This flange joins the tube of a vacuum adapter to a DN100CF chamber port and seals on a copper gasket. Distances are from its bolt face.

- Outside 152 mm, thickness 19.8 to 20 mm.
- Sixteen M8 bolts on 130.3 mm, holes 8.4 mm, 20 Nm each; 16 mm washers on the back.
- Gasket 2 mm thick, seat 120.6 mm across. Knife tip on 115.3 mm, 0.65 mm deep, flank 20°. The mating flange is identical.
- Tube 101.6 mm outside, 97.6 mm inside, enters from the back and ends 9.5 mm from the face. It is welded from the bore and pushes with 0.81 kN.
- Clear bore at least 90 mm.
- Helium must reach the gasket's rim with the faces closed.
- High vacuum inside, -20 to 150 °C.
- Lathe inserts clear a face by only 3°.
- 300 a year.

The knife must stay harder than copper and the bore must be clean in vacuum, so the flange is 304 stainless, turned from hollow bar.

The lathe can't cut a 20° flank, so a swivelled cup wheel grinds it last. The flank meets the recess wall at 70°, so the wheel's rim is dressed to 65° to reach the corner without cutting the wall. The flank falls to 1.61 mm at the recess wall. The gasket reaches 1.0 mm, so its rim has 0.61 mm clear below.

The tube sits in a 101.9 mm socket, 10.3 mm deep, with 0.15 mm of play a side. The 96.8 mm bore leaves a shoulder that covers the tube's whole end and takes its thrust. The weld is about 12.5 mm from the knife, which limits the heat that gets there.

Two slots, 1.6 mm wide, lie midway between holes. They rise at 7° from 3.2 mm deep at the rim to 1.27 mm at the recess, just below the gasket's rim. The back stays flat for the washers, inside a 1.2 mm rim chamfer.

The model, in FreeCAD:

```python
"""CF flange. Bolt face on z = 0, looking up."""

from math import cos, radians, sin, tan

import FreeCAD as App
import Part
from FreeCAD import Vector

EDGE_BREAK = 0.2
TUBE_OD = 101.6
SOCKET_D = TUBE_OD + 0.3  # weld socket in the back
CF_OD = 152
CF_THICK = 19.8
CF_BORE = 96.8
CF_SETBACK = 9.5  # face to tube end
CF_FACE_CHAMFER = 0.5
CF_BACK_CHAMFER = 1.2
BOLT_CIRCLE = 130.3
BOLT_COUNT = 16
BOLT_HOLE = 8.4  # for M8
BOLT_START = 180 / BOLT_COUNT  # the leak slots lie midway between holes
GASKET_RECESS_D = 120.6
GASKET_RECESS_DEPTH = 1.2
KNIFE_D = 115.3
KNIFE_DEPTH = 0.65  # face to tip
KNIFE_ANGLE = 20  # sealing flank, from the face; it falls as far as the recess wall
KNIFE_BACK_ANGLE = 20  # vacuum side, from the axis
KNIFE_FOOT_D = KNIFE_D - 2 * (GASKET_RECESS_DEPTH - KNIFE_DEPTH) * tan(radians(KNIFE_BACK_ANGLE))
SLOT_COUNT = 2
SLOT_WIDTH = 1.6
SLOT_BREAK = 0.1
SLOT_DEPTH = 3.2  # at the rim
SLOT_ANGLE = 7  # the floor rises to the recess wall, and opens there below the gasket's rim

UP = Vector(0, 0, 1)
DOWN = Vector(0, 0, -1)


def knife_flank(radius):
    """Height of the knife's sealing flank at this radius."""
    return -KNIFE_DEPTH - (radius - KNIFE_D / 2) * tan(radians(KNIFE_ANGLE))


def slot_floor(radius):
    """Height of a leak slot's floor at this radius."""
    return -SLOT_DEPTH + (CF_OD / 2 - radius) * tan(radians(SLOT_ANGLE))


def deburr(radius, mouth, inward):
    """Cone that breaks the edge at the mouth of a hole."""
    return Part.makeCone(radius + EDGE_BREAK, radius - EDGE_BREAK, 2 * EDGE_BREAK, mouth, inward)


# Ring with a chamfered rim
back = Vector(0, 0, -CF_THICK)
flange = Part.makeCylinder(CF_OD / 2, CF_THICK, back)
flange = flange.makeChamfer(CF_FACE_CHAMFER, [e for e in flange.Edges if e.CenterOfMass.z > -1e-6])
flange = flange.makeChamfer(CF_BACK_CHAMFER, [e for e in flange.Edges if e.CenterOfMass.z < -CF_THICK + 1e-6])

# Bore, its mouth deburred
flange = flange.cut([
    Part.makeCylinder(CF_BORE / 2, CF_THICK, back),
    deburr(CF_BORE / 2, Vector(0, 0, -GASKET_RECESS_DEPTH), DOWN),
])

# Gasket recess with the knife edge, and a lead-in for the gasket
wall = GASKET_RECESS_D / 2
profile = Part.makePolygon([
    Vector(0, 0, 0),
    Vector(0, 0, -GASKET_RECESS_DEPTH),
    Vector(KNIFE_FOOT_D / 2, 0, -GASKET_RECESS_DEPTH),
    Vector(KNIFE_D / 2, 0, -KNIFE_DEPTH),
    Vector(wall, 0, knife_flank(wall)),
    Vector(wall, 0, -EDGE_BREAK),
    Vector(wall + EDGE_BREAK, 0, 0),
    Vector(0, 0, 0),
])
flange = flange.cut(Part.Face(profile).revolve(Vector(0, 0, 0), UP, 360))

# Tube socket
flange = flange.cut([
    Part.makeCylinder(SOCKET_D / 2, CF_THICK - CF_SETBACK, back),
    deburr(SOCKET_D / 2, back, UP),
])

# Bolt holes, deburred on both sides
holes = []
for i in range(BOLT_COUNT):
    angle = radians(BOLT_START + i * 360 / BOLT_COUNT)
    top = Vector(BOLT_CIRCLE / 2 * cos(angle), BOLT_CIRCLE / 2 * sin(angle), 0)
    holes.append(Part.makeCylinder(BOLT_HOLE / 2, CF_THICK, top + back))
    holes.append(deburr(BOLT_HOLE / 2, top, DOWN))
    holes.append(deburr(BOLT_HOLE / 2, top + back, UP))
flange = flange.cut(holes)

# Leak-test slots lead helium to the air side of the knife edge
inner, outer = wall - EDGE_BREAK, CF_OD / 2 + 1
side = -SLOT_WIDTH / 2
profile = Part.makePolygon([
    Vector(inner, side, 0),
    Vector(inner, side, slot_floor(inner)),
    Vector(outer, side, slot_floor(outer)),
    Vector(outer, side, 0),
    Vector(inner, side, 0),
])
slot = Part.Face(profile).extrude(Vector(0, SLOT_WIDTH, 0))
flange = flange.cut([slot.rotated(Vector(0, 0, 0), UP, i * 360 / SLOT_COUNT) for i in range(SLOT_COUNT)])
slot_edges = [e for e in flange.Edges if isinstance(e.Curve, Part.Line) and e.CenterOfMass.z > -1e-6]
flange = flange.makeChamfer(SLOT_BREAK, slot_edges)

result = flange
Part.show(result)
```
